A 3 kg battery is pushed up into an indoor robot from below, and this part locates its ends and holds it down over sills and jolts of up to 5 g. From the middle of the opening on the floor plate's top (x left, y aft), the battery measures 150 x 210 mm and rises 60; two foam pads of 90 x 24, squeezed to 8 mm, press on it at y ±88. Its power plug, 15.5 wide, and a smaller gauge plug stand at x -63, y 80 and 50, and their leads rise straight up. A control board of 92 x 72, with M3 holes at ±41/±31, has to sit on top, below a plate 118 up. One is needed for each of 150 robots a year.

The part is a strap over the battery that doubles as a shelf for the board: 2 mm DC01 steel, laser cut and bent to a hat, then zinc plated.

Inside it is 212 mm long, 1 mm of play at each end of the battery, and 68 high: 60 for the battery and 8 for the squeezed pads.

The width is 106 mm. That carries the 92 mm board, yet ends at x -53, 2 mm short of the power plug, so the leads pass up beside it.

A jolt of 5 g gives 3 x 5 x 9.81 = 147 N, half on each pad. The pads press 18 mm from the end walls: 74 x 18/(106 x 2²/6) = 19 N/mm², little for steel.

Flanges of 21 mm take four M4 screws at ±38/±120. Four 4.2 mm holes in the top take clinched standoffs for the board.

CAD program (build123d, mm):

```python
"""Battery bay."""

from build123d import *

SIDES = (1, -1)


def quad(x, y, about=(0, 0)):
    return [(about[0] + a * x, about[1] + b * y) for b in SIDES for a in SIDES]


CLEAR = {3: 3.4, 4: 4.5, 5: 5.5, 6: 6.6, 8: 9}
STANDOFF_HOLE = 4.2
PLATE_Z = 90
PLATE_T = 6
PLATE_TOP = PLATE_Z + PLATE_T
SHEET_T, SHEET_BEND = 2, 2  # bent steel parts
BATTERY = (150, 210, 66)
BATTERY_PLAY = 2
BAY_W = 106
BAY_FLANGE = 21
PAD_FITTED = 8
BAY_H = PLATE_Z + BATTERY[2] + PAD_FITTED - PLATE_TOP
BAY_SCREWS = quad(38, 120)
CONTROL_BOARD_HOLES = quad(41, 31)


def outline(corners, plane=Plane.XY):
    """A polygon through (x, y) or (x, y, corner radius)."""
    with BuildSketch() as sketch:
        Polygon(*[c[:2] for c in corners], align=None)
        for x, y, r in (c for c in corners if len(c) > 2):
            fillet(sketch.vertices().sort_by_distance((x, y, 0))[0], r)
    return plane * sketch.sketch


def bent_section(path, t, r):
    """The section of a sheet whose underside runs along path, with bends of inside radius r."""
    ways = [(Vector(b) - Vector(a)).normalized() for a, b in zip(path, path[1:])]
    under, over = [], []
    for p, a, b in zip(path, ways[:1] + ways, ways + ways[-1:]):
        q = Vector(p) + Vector(-a.Y - b.Y, a.X + b.X) * (t / (1 + a.dot(b)))
        radii = [(), ()] if a is b else [(r + t,), (r,)] if a.cross(b).Z > 0 else [(r,), (r + t,)]
        under.append((*p, *radii[0]))
        over.append((q.X, q.Y, *radii[1]))
    return outline(under + over[::-1])


def hat_path(span, rise, flange):
    return [(-span / 2 - flange, 0), (-span / 2, 0), (-span / 2, rise), (span / 2, rise), (span / 2, 0), (span / 2 + flange, 0)]


def holes(points, d, depth=None, plane=Plane.XY):
    """Holes into the plane's face: right through, or to a depth."""
    with Locations(*[plane * Pos(*p) for p in points]):
        Hole(d / 2, depth)


BAY_PATH = hat_path(BATTERY[1] + BATTERY_PLAY, BAY_H, BAY_FLANGE)

with BuildPart() as bay:
    extrude(Plane.YZ * bent_section(BAY_PATH, SHEET_T, SHEET_BEND), BAY_W / 2, both=True)
    holes(BAY_SCREWS, CLEAR[4])
    holes(CONTROL_BOARD_HOLES, STANDOFF_HOLE)

result = bay.part
```
